A lamp of about 0.2 kg sits in a half-round seat on the shoulder of an inspection ROV, and this part closes over it. The lamp's barrel is 38 mm in diameter. The seat's flat top lies 0.5 mm below the lamp's axis and has four M3 threads: 24.6 mm either side of the axis, and 5 and 18 mm forward of the seat's rear end. Along the lamp there is plain barrel from 2 mm behind that end to 24 mm ahead of it. The lamp must not turn or slide when it bumps a pipe wall, and a crew must be able to re-aim or remove it from outside. Water at 0 to 40 °C, sunlight on deck; 40 a year.

The grip must come from the screws, so the two halves may not meet. This half starts 0.5 mm above the axis, which leaves a 1 mm gap to the seat for the screws to close on the barrel.

It is half an octagon, 43 mm across flats, bored to 38 mm. That leaves 2.5 mm of wall at the flats. It is 23 mm long, so it stays on the plain barrel at both ends. Two ears, 3.5 mm thick, reach 28.5 mm from the axis and take the four M3 screws in 3.4 mm holes.

The screws bend the ears, and a printed part is weakest between layers. I therefore print it standing on end, so the bending runs along the layers. ASA stands both sun and water. The ears' ends and the edges above are rounded by 2 mm, so they slide off a pipe wall.

The four screws free the lamp from outside, but they alone can't re-aim it: in a fixed seat the round barrel only turns about its own beam. I therefore ask the seat's designer for a second seat, with its half-round, flat top, threads and end faces tilted together by 5°, front end toward the hull. If the end faces stayed upright, the seat's front would reach 1.7 mm further along the barrel's underside, where only 1 mm more is plain. The foot that runs on ahead of the seat must be 1.5 mm lower, as the lamp dips toward it. With the lamp off, the crew swaps the seats from outside, and this half fits both. Without the second seat the lamp keeps a single aim.

The part in CadQuery (millimetres):

```python
"""Lamp clamp. The origin lies on the lamp's axis, 14 mm ahead of the seat's rear end; z runs forward, y away from the seat."""

import math

import cadquery as cq

CLEAR = {2: 2.4, 2.5: 2.9, 3: 3.4, 4: 4.5, 5: 5.5}
LAMP_D = 38
CLAMP_AFT, CLAMP_FORE, CLAMP_FLAT, CLAMP_EAR, CLAMP_EAR_T, CLAMP_GAP = -14, 9, 21.5, 28.5, 3.5, 0.5
CLAMP_SCREWS = [(x, z) for x in (-24.6, 24.6) for z in (-9, 4)]
CLAMP_ROUND = 2


def clamp_half(way, ear):
    """Half an octagon with its two ears, above (1) or below (-1) the lamp's axis."""
    corner = CLAMP_FLAT * math.tan(math.pi / 8)
    side = [
        (CLAMP_EAR, CLAMP_GAP),
        (CLAMP_EAR, CLAMP_GAP + ear),
        (CLAMP_FLAT, CLAMP_GAP + ear),
        (CLAMP_FLAT, corner),
        (corner, CLAMP_FLAT),
    ]
    points = side + [(-x, y) for x, y in reversed(side)]
    return (
        cq.Workplane("XY", origin=(0, 0, CLAMP_AFT))
        .polyline([(x, way * y) for x, y in points])
        .close()
    )


clamp = clamp_half(1, CLAMP_EAR_T).extrude(CLAMP_FORE - CLAMP_AFT)
clamp = clamp.edges("|Y and (<X or >X)").fillet(CLAMP_ROUND)
clamp = clamp.edges("|Z").sort(lambda edge: edge.Center().y)[-4:].fillet(CLAMP_ROUND)

bore = (
    cq.Workplane("XY", origin=(0, 0, CLAMP_AFT))
    .circle(LAMP_D / 2)
    .extrude(CLAMP_FORE - CLAMP_AFT)
)
screws = (
    cq.Workplane("XZ")
    .pushPoints(CLAMP_SCREWS)
    .circle(CLEAR[3] / 2)
    .extrude(-2 * CLAMP_EAR_T)
)

result = clamp.cut(bore).cut(screws)
```
